At the narrow tail of a wooden dulcimer, two side walls and the block between them end in one flat face. Something must close it neatly.

- The flat face is 14.3 mm wide and 70 mm high. It shows the cut ends of two walnut walls.
- The outer faces of the walls converge at 28.5 degrees to the centreline, and the cap should carry them on.
- Top and back plates cover it above and below. Their rounded tip lies 14 mm beyond the flat face and should overhang.
- No string load passes through it, but it takes knocks when the instrument is set down.
- Make 40 a year.

The cap hides the end grain of the walls, so I make it of the same walnut, sawn from planed strip and glued on.

Its flanks continue the 28.5 degree lines. Carried to a point, they would meet after 13 mm in a feather edge that chips at the first knock. I stop at 9 mm, which leaves a flat nose 4.6 mm wide. The plates then overhang it by about 5 mm.

It is a plain four-sided prism 70 mm high, level with the walls, so both plates glue to its ends. All its faces are straight saw cuts.

The part in CadQuery (millimetres):

```python
"""Tail cap. Its nose lies on Y = 0, the face glued to the flat end of the walls on Y = 9, and its top on Z = 0."""

from math import cos, radians, tan
import cadquery as cq

DEPTH = 76
PLATE_T, SIDE_T = 3, 3
RIM_H = DEPTH - 2 * PLATE_T
CORNER_X, CORNER_Y = 144, 266  # where the sides meet, at the widest part of the box
SHORT_ANGLE, LONG_ANGLE = 28.5, 11  # the lean of the sides
CAP_Y = 5
TAIL_Y = 14


def slope(angle):
    return tan(radians(angle))


def rim_angle(y):
    """The lean of the right-hand side at y."""
    return LONG_ANGLE if y > CORNER_Y else -SHORT_ANGLE


def rim_x(y, inset=SIDE_T):
    """Half the width of the rim at y, so far inside its outer face."""
    return CORNER_X - (y - CORNER_Y) * slope(rim_angle(y)) - inset / cos(radians(rim_angle(y)))


def both_sides(points):
    """A symmetric outline from its right half."""
    return [*points, *((-x, y) for x, y in reversed(points) if x)]


def block_outline(y0, y1, inset=SIDE_T):
    """The room between the sides from y0 to y1, about y0."""
    return both_sides([(rim_x(y0, inset), 0), (rim_x(y1, inset), y1 - y0)])


result = cq.Workplane("XY").polyline(block_outline(CAP_Y, TAIL_Y, 0)).close().extrude(-RIM_H)
```
